A microswitch hangs under a 1.5 mm plate by two M2 x 10 screws, put in from above. Once the plate is in its housing nobody can reach below, yet the screws must be slackened and tightened to set the switch. Something under the switch has to take their threads.

Datum: midway between the screws, on the switch's underside.
- Screws: at x ±4.75.
- Switch: 6.4 mm thick, its case from x −9.9 to 9.9 and y −2.9 to 7.3. Live solder lugs stick out beyond y −2.9.
- A linkage moves below, so keep it thin.

The screws only clamp; the switch's lever pushes with next to nothing. Grease, 10 to 60 °C. Each valve has two switches: 600 a year.

Two loose nuts would turn and drop, so one plate carries both threads, and the two screws stop each other's thread from turning.

The screws are 10 mm long and pass 1.5 mm of plate and 6.4 mm of switch, which leaves 2.1 mm. A thickness of 2 mm uses that up: five turns of M2 thread, with only 0.1 mm showing below.

At 5 mm wide the plate ends 0.4 mm inside the case on the lugs' side, so it cannot bridge them. At 15 mm long it keeps 1.75 mm of metal beyond each hole. The corners are rounded to 1 mm.

Stainless 304 sheet is laser cut, then drilled and tapped in a jig, because holes this small need a clean bore for their thread.

The part in FreeCAD (millimetres):

```python
"""Nut plate."""

import FreeCAD as App
import Part
from FreeCAD import Vector

SWITCH_PITCH = 9.5
NUT_PLATE_L, NUT_PLATE_W, NUT_PLATE_T = 15, 5, 2  # lets a switch be set from above alone

plate = Part.makeBox(NUT_PLATE_L, NUT_PLATE_W, NUT_PLATE_T,
                     Vector(-NUT_PLATE_L / 2, -NUT_PLATE_W / 2, -NUT_PLATE_T))
corners = [e for e in plate.Edges if abs(e.CenterOfMass.z + NUT_PLATE_T / 2) < 1e-6]
plate = plate.makeFillet(1, corners)

for x in (-SWITCH_PITCH / 2, SWITCH_PITCH / 2):
    plate = plate.cut(Part.makeCylinder(1, NUT_PLATE_T + 2, Vector(x, 0, -NUT_PLATE_T - 1)))

result = plate
Part.show(result)
```
